On the left flank of the robot's rear module a thin formed plastic housing meets a separate plastic skirt below it. I want one cover that bridges this joint, ties the two together and takes the knocks. Measure forward from the module's rear face and up from the floor. The flank is flat from 12 mm forward; behind that it rounds off. The housing has a glued seam at 169 mm, where the flank changes direction, and its lower edge is at about 350 mm. The skirt lies below it but ends at 105 mm, where a moving wheel leg begins. A carrying handle's feet reach up to 283 mm. Two fixings for optional modules, at 41 mm forward and 514 up and at 157 forward and 522 up, must stay free. Sun, frost and rain; 80 a year.

It lies on a flat flank, so it can be a flat plate: 3 mm 5052, laser-cut and powder coated white. That is stiff enough to spread a knock over the thin housing, and no tool is needed.

The rear edge starts at 12 mm, where the flank becomes flat. The lower part covers the skirt from 300 mm up, clear of the handle, and stops at 105 mm like the skirt. Above 358 mm the panel steps forward to the housing's seam. The top is a shallow arch, 508 mm at its highest, which passes below both optional fixings.

Seven 3.4 mm holes take M3 screws. Six go into the housing, spread over the panel, and one into the skirt, so the panel holds the joint shut from both sides. All corners that stick out are rounded.

The part in CadQuery (millimetres):

```python
"""Side panel. X points forward, with the module's rear face at x = -401; Z is up from the floor; the panel lies on the flank at y = 0, and +Y is outward."""

import cadquery as cq

WHITE_REAR = -401
RIM_X = -232
ARCH_X = -296
PANEL_T = 3
CLEARANCE = {2.9: 3.4, 3: 3.4, 4: 4.5, 5: 5.5, 6: 6.6, 8: 9}

PANEL_HOLES = [(-378, 408), (-357, 461), (-289, 461), (-274, 424), (-282, 396), (-246, 372), (-370, 332)]

result = (
    cq.Workplane("XZ")
    .polyline([
        (WHITE_REAR + 12, 300),
        (ARCH_X, 300),
        (ARCH_X, 358),
        (RIM_X, 358),
        (RIM_X, 488),
        (-308, 528),
        (WHITE_REAR + 12, 472),
    ])
    .close()
    .extrude(-PANEL_T)
    # lower corners and the arch
    .edges("|Y")
    .edges(cq.selectors.BoxSelector((-400, -1, 290), (-220, PANEL_T + 1, 365)))
    .fillet(4)
    # upper corners at the front and rear
    .edges("|Y")
    .edges(cq.selectors.BoxSelector((-400, -1, 465), (-220, PANEL_T + 1, 495)))
    .fillet(6)
    # crown
    .edges("|Y")
    .edges(">Z")
    .fillet(120)
)

result = result.cut(
    cq.Workplane("XZ")
    .pushPoints(PANEL_HOLES)
    .circle(CLEARANCE[3] / 2)
    .extrude(-PANEL_T)
)
```
